Please design the starboard half of a survey boat's hull. Measure from the transom forward, from the centreline out, and down from the deck's top.

The hull is 3,590 long and must float 97 kg. Your half meets its mirror image on the centreline along stem, keel and transom, and timbers will bridge that joint inside at the transom and along the keel from 232 to 2,933 forward. A band 30 wide and 3 thick will cover the keel's joint outside, from 20 to 3,500 forward. The deck is 4 thick. Its lip hangs 56 down outside your half, leaning out 3° towards the bottom; the lip's inner face stands 143 from the centreline at the transom, 203 at 1,350 forward and 17 at the stem. The joint there needs 3 mm of adhesive. The keel may lie up to 450 deep.

A motor mount bolts through the transom with M8, 50 off the centreline, 60 and 130 down. It brings 220 N of thrust.

Expect sun, fresh water and beaching. We need four a year, and nobody here laminates.

The half needs a smooth double-curved skin that stands sun and can be welded to its mirror image. I thermoform it in ASA with a 4 mm wall. One tool makes all four a year.

It is drawn lying on its side. That makes the draw about 200 deep across an opening of about 740: 400 for the half, and the rest for the ramp of waste above its upper edge. A whole hull drawn upright would be 410 deep and about as wide, and would thin far more.

The bottom rises 2° outwards, which is its draft. Bilge radii of 50 to 110 along the body, and 60 where the side turns into the top band, let the hot sheet follow the tool. The top band leans 3°, parallel to the deck's lip, and leaves the 3 mm for adhesive.

The keel is 215 deep at the transom and 410 at most. The upper edge is trimmed 4.2 below the deck's top, so the deck rests on a 0.2 glue line. The transom is flat for the motor mount and has two 9 mm holes. It stands square to the centreline, so it has no draft over a depth of about 140. A draft of 2° would set it back 1.7 at the bolts, and the mount would rock on the seam. I therefore give the tool a loose transom end, which lifts out together with the half and is then pulled off aft. Its joint lies 14 forward, where the transom's rounded edge runs out, and the line that it leaves on the skin is dressed off. The model below shows only the trimmed half.

The part in build123d (millimetres):

```python
"""Right hull shell."""

import math
from collections import namedtuple
from functools import cache
from build123d import *

UP = (0, 0, 1)
FORE = (1, 0, 0)
PORT = (0, 1, 0)
CLEAR = {2: 2.4, 3: 3.4, 4: 4.5, 5: 5.5, 6: 6.6, 8: 9}  # clearance holes
PITCH = {2: 0.4, 3: 0.5, 4: 0.7, 5: 0.8, 6: 1, 8: 1.25, 10: 1.5, 12: 1.5, 25: 1.5}  # M12 and M25 are the fine threads of cable glands
Bore = namedtuple("Bore", "at along d depth tap", defaults=(0,))  # a drilled hole; tap: length of its thread
DECK_Z = 570
SKIN = 4
STEM_X, WIDEST_X = 3590, 1350
SHEER_AFT, SHEER_MAX, SHEER_STEM = 140, 200, 14  # half widths at the deck
STEM_RAKE, STEM_R, TRANSOM_R = 6.5, 11, 14
LIP_DRAFT = 3
KNUCKLE_Z, KNUCKLE_R, DEADRISE = -62, 60, 2  # where the flare turns into the top band; the bottom's draft
RUN_ON, RAMP, RAMP_R = 10, 30, 20  # waste of a formed half: past the keel, and on a ramp above the sheer
PLY = 12
GLUE_GAP, WELD_GAP = 0.2, 0.15
BEAM_X = (273, 958, 1513, 2465)
BEAM_PAD = (58, 280)
EYE_X = (170, 2995)
EYE_REACH = 62
BULKHEAD_X = (*(x - BEAM_PAD[0] / 2 - PLY for x in BEAM_X), EYE_X[1] - EYE_REACH - PLY)  # aft faces
STATION_X = (*BULKHEAD_X[:3], *(x + PLY for x in BULKHEAD_X[3:]))  # the face of each bulkhead at which the hull is smallest
LINES = ((0, 122, 215, 50), (STATION_X[0], 134, 256, 64), (STATION_X[1], 153, 350, 100), (STATION_X[2], 153, 392, 110),
         (1950, 138, 408, 104), (STATION_X[3], 110, 410, 85), (STATION_X[4], 66, 402, 52), (STEM_X - STEM_R, 14, 378, 13))
DRAIN_X = (200, 880, 1435, 2200)
DRAIN_Y = 30
DRAIN_D = 16
TRANSOM_BOLTS = [(y, z) for y in (-50, 50) for z in (-60, -130)]


def facing(at, way):
    """A place whose +z points the given way: for a screw, the side of its head."""
    return Location(Plane(origin=at, z_dir=way))


def drill(bores):
    """Cuts drilled holes into the part being built. A thread is drawn at its major diameter."""
    holes = []
    for bore in bores:
        core = (bore.d - PITCH[bore.d] if bore.tap else bore.d) / 2
        mouth = [(bore.d / 2, 0), (bore.d / 2, bore.tap), (core, bore.tap)] if bore.tap else [(core, 0)]
        half = Face(Wire.make_polygon([(r, 0, z) for r, z in ((0, 0), *mouth, (core, bore.depth), (0, bore.depth + 0.6 * core))]))
        holes.append(facing(bore.at, bore.along) * Solid.revolve(half, 360, Axis.Z))
    if holes:
        add(holes, mode=Mode.SUBTRACT)


def sheer(x):
    """Half width of the hull at the deck: two circular arcs that meet at its widest place."""
    end, half = (0, SHEER_AFT) if x < WIDEST_X else (STEM_X, SHEER_STEM)
    radius = ((end - WIDEST_X) ** 2 + (SHEER_MAX - half) ** 2) / (2 * (SHEER_MAX - half))
    return SHEER_MAX - radius + math.sqrt(radius ** 2 - (x - WIDEST_X) ** 2)


def hull_section(line, inset=0):
    """Half a station in (y, z), run on at both ends: bottom, round bilge, flared side and the top band, which lies parallel to the deck's lip."""
    x, chine, depth, bilge = line
    rise, lean, run_on = math.tan(math.radians(DEADRISE)), math.tan(math.radians(LIP_DRAFT)), RUN_ON + 2 * inset
    corners = [Vector(-run_on, -depth - run_on * rise), Vector(chine, chine * rise - depth), *(Vector(sheer(x) - z * lean, z) for z in (KNUCKLE_Z, SKIN))]
    corners.append(Vector(-run_on, SKIN + (corners[-1].X + run_on) / math.tan(math.radians(RAMP))))
    outs = [Vector(b.Y - a.Y, a.X - b.X).normalized() for a, b in zip(corners, corners[1:])]
    edges, last = [], corners[0] - outs[0] * inset
    for corner, radius, a, b in zip(corners[1:], (bilge, KNUCKLE_R, RAMP_R), outs, outs[1:]):
        centre = corner - (a + b) * radius / (1 + a.dot(b))
        turn = [centre + out * (radius - inset) for out in (a, (a + b).normalized(), b)]
        edges += [Edge.make_line(last, turn[0]), Edge.make_three_point_arc(*turn)]
        last = turn[2]
    end = corners[-1] - outs[-1] * inset
    return Wire([*edges, Edge.make_line(last, end), Edge.make_line(end, edges[0] @ 0)])


@cache
def hull_body(inset):
    """The solid left half of a hull with its waste, or with an inset the room inside it."""
    stem = Plane((STEM_X, 0, -SKIN), x_dir=PORT, z_dir=(math.cos(math.radians(STEM_RAKE)), 0, -math.sin(math.radians(STEM_RAKE))))
    stem, radius = stem.shift_origin(stem.from_local_coords((0, SKIN))), STEM_R - inset
    nose = [stem.offset(radius * math.sin(angle) - STEM_R) * hull_section(LINES[-1], STEM_R - radius * math.cos(angle))
            for angle in map(math.radians, range(10, 91, 20))]
    body = Solid.make_loft([*(Plane.YZ.offset(line[0]) * hull_section(line, inset) for line in LINES[:-1]), nose[0]])
    if inset:
        body = body.split(Plane.YZ.offset(inset), Keep.TOP)
    body = body.fillet(TRANSOM_R - inset, body.faces().sort_by(Axis.X)[0].edges().sort_by(Axis.Y)[1:])
    return body + Solid.make_loft(nose)


def hull_bottom(x, y=0, inset=0):
    """The point of the left half's bottom under this place, and the way out of the hull there."""
    return min(hull_body(inset).find_intersection_points(Axis((x, y, -DECK_Z), UP)), key=lambda hit: hit[0].Z)


DRAINS = [hull_bottom(x, DRAIN_Y) for x in DRAIN_X]


def hull_bores(side):
    return [*(Bore((0, y, z), FORE, CLEAR[8], SKIN + 1) for y, z in TRANSOM_BOLTS if y * side > 0),
            *(Bore(tuple(at + out), tuple(-out), DRAIN_D + 0.2, SKIN + 2) for at, out in DRAINS if side > 0)]


@cache
def make_hull_shell(side):
    """The left (1) or right (-1) half. The two are welded along stem, keel and transom; timbers back the seam at the transom and along most of the keel, but not at the stem, and a band covers it under the keel. The transom has no draft: the tool's end there is loose, and leaves it with the half."""
    outside, room = hull_body(0), hull_body(SKIN)
    with BuildPart() as shell:
        add(outside)
        add(room, mode=Mode.SUBTRACT)
        split(bisect_by=Plane.XY.offset(-SKIN - GLUE_GAP), keep=Keep.BOTTOM)
        split(bisect_by=Plane.XZ.offset(-WELD_GAP / 2), keep=Keep.BOTTOM)
        if side < 0:
            mirror(about=Plane.XZ, mode=Mode.REPLACE)
        drill(hull_bores(side))
    return shell.part


result = make_hull_shell(-1)
```
